Design the pivot on which a drone's arm folds by hand. It goes in from above. Heights are measured down from the upper bush's flange, on which the pivot must bear.

- Two plastic bushes in the arm, 8 mm bore, flanges 15 mm across.
- Body's upper lug: 15 mm bore, from 0.2 to 6.2 mm above the datum.
- Body's lower lug: 8 mm bore, underside 50.8 mm below the datum.
- Under that lug come a 1.6 mm washer, two nested disc springs 1.5 mm high together when loaded, and an M6 lock nut up to 8 mm high.

The springs pull with 1,100 N, and all of it must reach the bush flanges, whose friction steadies the folded arm. The closed joint also pulls across the pivot with up to 1.2 kN, shared by both lugs. Salt spray. 400 a year.

All its working faces are round and share one axis, so it is turned, from 316 stainless for the salt, and passivated. A screwdriver slot, 1.5 mm wide and deep, is milled in the head to hold it while the nut is tightened.

The head is 14.96 mm across and slides in the upper lug's bore. It covers nearly the whole bush flange, which spreads the spring load. At 9.2 mm long it stands 3 mm proud of the lug, where it can be reached.

The shank is 7.96 mm, for a free fit in the bushes. It ends 49.8 mm below the head, 1 mm short of the washer. Without that gap the washer could seat on the shank's shoulder and leave the flanges unloaded.

The M6 thread is 12.5 mm long and reaches right through the lock nut. The springs stress it to 1,100 / 20.1 = 55 MPa. Across the shank, 600 N at each lug gives 12 MPa of shear.

The model, in OpenSCAD:

```openscad
// Hinge pin. Z = 0 is its head's underside, which lies on the upper bush.

$fn = 96;
eps = 0.01;

BLOCK_TOP = 24;
BLOCK_BOTTOM = -33;
PIN_D = 8;
PIN_PLAY = 0.04;
PIN_HEAD_D = 15;  // the head covers the whole flange
PIN_HEAD_H = 3;
PIN_THREAD = 6;
PIN_THREAD_L = 12.5;
PIN_SLOT = 1.5;
PIN_TAKE_UP = 1;  // its shank ends so far short of the washer
LUG_T = 6;
LUG_PLAY = 0.2;
BUSH_FLANGE_T = 1;
ARM_LUG_TOP = BLOCK_TOP - LUG_T - LUG_PLAY - BUSH_FLANGE_T;
PIN_SEAT = ARM_LUG_TOP + BUSH_FLANGE_T;
LEAD_IN = 0.5;  // chamfer of the head's top and of the ends of shank and thread
PIN_SHANK = PIN_SEAT - BLOCK_BOTTOM - PIN_TAKE_UP;
PIN_TOP = BLOCK_TOP - PIN_SEAT + PIN_HEAD_H;

module pin_profile() {
    head_r = (PIN_HEAD_D - PIN_PLAY) / 2;
    shank_r = (PIN_D - PIN_PLAY) / 2;
    thread_r = PIN_THREAD / 2;
    end = -PIN_SHANK - PIN_THREAD_L;

    polygon([
        [0, end],
        [thread_r - LEAD_IN, end],
        [thread_r, end + LEAD_IN],
        [thread_r, -PIN_SHANK],
        [shank_r - LEAD_IN, -PIN_SHANK],
        [shank_r, -PIN_SHANK + LEAD_IN],
        [shank_r, 0],
        [head_r, 0],
        [head_r, PIN_TOP - LEAD_IN],
        [head_r - LEAD_IN, PIN_TOP],
        [0, PIN_TOP]
    ]);
}

module pin() {
    difference() {
        rotate_extrude() pin_profile();

        // screwdriver slot
        translate([-PIN_HEAD_D / 2, -PIN_SLOT / 2, PIN_TOP - PIN_HEAD_H / 2])
            cube([PIN_HEAD_D, PIN_SLOT, PIN_HEAD_H / 2 + eps]);
    }
}

pin();
```
